An unmanned helicopter's body is built on two thin upright plates. Near the aft landing-gear feet they could sway sideways like a parallelogram; this part has to stop that.

- The plates' inner faces are 208 mm apart.
- Each has three holes for M4 screws in a straight line, 45 mm apart. The two lines face each other exactly.
- The second plate is put on last, so screws can only be turned from outside, with no hand or spanner behind them.
- Load: 470 N sideways, when the machine slides as it lands.
- Hot engine air passes nearby; aluminium and steel are fine there, plastics are not.
- It is taken out for repairs, so its threads must survive repeated use.
- Ten a year.

Swaying is shear between the two plates, and a flat sheet across the gap resists that with the least weight. So the part is a channel of 1.5 mm aluminium: a floor 130 mm long that spans the full 208 mm, with a 28 mm flange against each plate.

An 80 mm hole in the floor leaves 50 mm of sheet across the load. At 470 N that is a mean shear of 470 / (50 × 1.5) = 6.3 MPa. But the 50 mm is two strips of 25 mm, one on each side of the hole, and they also bend. Taken as 80 mm long and held at both ends, each sees 235 × 40 / (1.5 × 25² / 6) = 60 MPa. 5052-H32 yields at about 190 MPa, so the sheet holds.

Each flange has three 5.4 mm holes, 45 mm apart, for steel M4 clinch nuts. They are pressed in beforehand, so the screws need no one inside, and their threads outlast any cut in thin aluminium. The holes lie 19 mm from the floor's outer face, clear of the bend.

The blank is laser-cut and bent twice. 5052-H32 takes the tight bend, 1.5 mm inside, without cracking.

The model, in build123d:

```python
"""Leg web."""

from build123d import *

FRAME_Y = 104
WEB_T, WEB_FLANGE, WEB_BOLT, CLINCH_D = 1.5, 28, 19, 5.4  # channels between the side frames, which keep them from swaying
LEG_WEB = (130, 80, 45)
Y = Vector(0, 1, 0)
Z = Vector(0, 0, 1)
ON_BASE = (Align.CENTER, Align.CENTER, Align.MIN)


def aim(at, way, across=None):
    """The place at a point whose z runs along way."""
    return Plane(origin=at, x_dir=across, z_dir=way).location


def holes(d, depth, spots, way=-Z):
    with Locations(*[aim(spot, way) for spot in spots]):
        Cylinder(d / 2, depth, align=ON_BASE, mode=Mode.SUBTRACT)


def bent_sheet(section, thickness, span, plane=Plane.YZ):
    """A strip bent at one thickness along the corners of its middle line, over a span across the plane."""
    with BuildSketch(plane.offset(span[0])) as sketch:
        with BuildLine():
            FilletPolyline(*section, radius=1.5 * thickness)
        trace(line_width=thickness)
    extrude(sketch.sketch, span[1] - span[0], plane.z_dir)


def channel(width, thickness, left, right):
    """The middle line of a channel that stands on z = 0, by its outer sizes."""
    half, floor = (width - thickness) / 2, thickness / 2
    return [(-half, left), (-half, floor), (half, floor), (half, right)]


def web_section():
    return channel(2 * FRAME_Y, WEB_T, WEB_FLANGE, WEB_FLANGE)


def cross_web(length, opening, pitch, nuts=()):
    with BuildPart() as web:
        bent_sheet(web_section(), WEB_T, (-length / 2, length / 2))
        holes(opening, WEB_T, [(0, 0)], Z)
        holes(CLINCH_D, 2 * FRAME_Y, [(x, -FRAME_Y, WEB_BOLT) for x in (-pitch, 0, pitch)], Y)
        if nuts:
            holes(CLINCH_D, WEB_T, nuts, Z)
    return web.part


result = cross_web(*LEG_WEB)
```
